- Function: give a rotary shaft seal a track that can be renewed with it, on the wheel axle of a sewer crawler.
- The axle is 24.99 mm in diameter. From the outer face of its ball bearing (datum), an O-ring of 1.5 mm cord lies in the axle between 3.5 and 5.5 mm.
- The wheel hub's face stands at 9.5 mm. A bolt clamps hub, sleeve and bearing ring together with about 15 kN.
- The seal is 35 x 52 x 7 and lies from 1.8 to 8.8 mm; its main lip runs at about 3.8 mm. It is already in its housing when the sleeve is pushed in from outside.
- 20 rpm, in gritty sewage. 400 a year.

Grit under a lip cuts a groove in soft steel, and sewage rusts plain steel. So the sleeve is 420 stainless, turned, hardened to 48 HRC and ground.

It is 35 mm outside, 25.02 mm in the bore and 9.5 mm long, because it also carries the clamping force from hub to bearing.

The inner end goes in first and has to pass two rubber parts. Outside, a cone rises 1.5 mm over 2.8 mm and spreads the seal's lips; it ends 1 mm before the main lip's track. In the bore, a 0.8 mm chamfer presses the O-ring into its groove.

Cone and chamfer leave a ring from 26.6 to 32 mm against the bearing, about 248 mm2. The clamp loads it with 15,000 / 248 = 60 MPa, which hardened steel carries easily.

CAD program (CadQuery, mm):

```python
"""Seal sleeve. The axle seal's track, which is changed with the seal.

z runs outward along the axle from the crawler's centre plane; the bearing's outer face, the brief's datum, is at z = 55.5.
"""

import cadquery as cq

SEAT = 0.02
OUTER_BEARING = (25, 52, 15)
AXLE_SEAL = (35, 52, 7)
OUTER_X = 40.5
OUTER_END = OUTER_X + OUTER_BEARING[2]
SLEEVE_LEAD = (1.5, 2.8)
SEAT_X = 65

bore, r, (rise, length) = (OUTER_BEARING[0] + SEAT) / 2, AXLE_SEAL[0] / 2, SLEEVE_LEAD

# Half the section of a turned piece, as (radius, z) corners.
section = [
    (bore, OUTER_END + 0.8),
    (bore + 0.8, OUTER_END),
    (r - rise, OUTER_END),
    (r, OUTER_END + length),
    (r, SEAT_X),
    (bore, SEAT_X),
]
sleeve = cq.Workplane("XZ").polyline(section).close().revolve(360, (0, 0, 0), (0, 1, 0))

result = sleeve
```
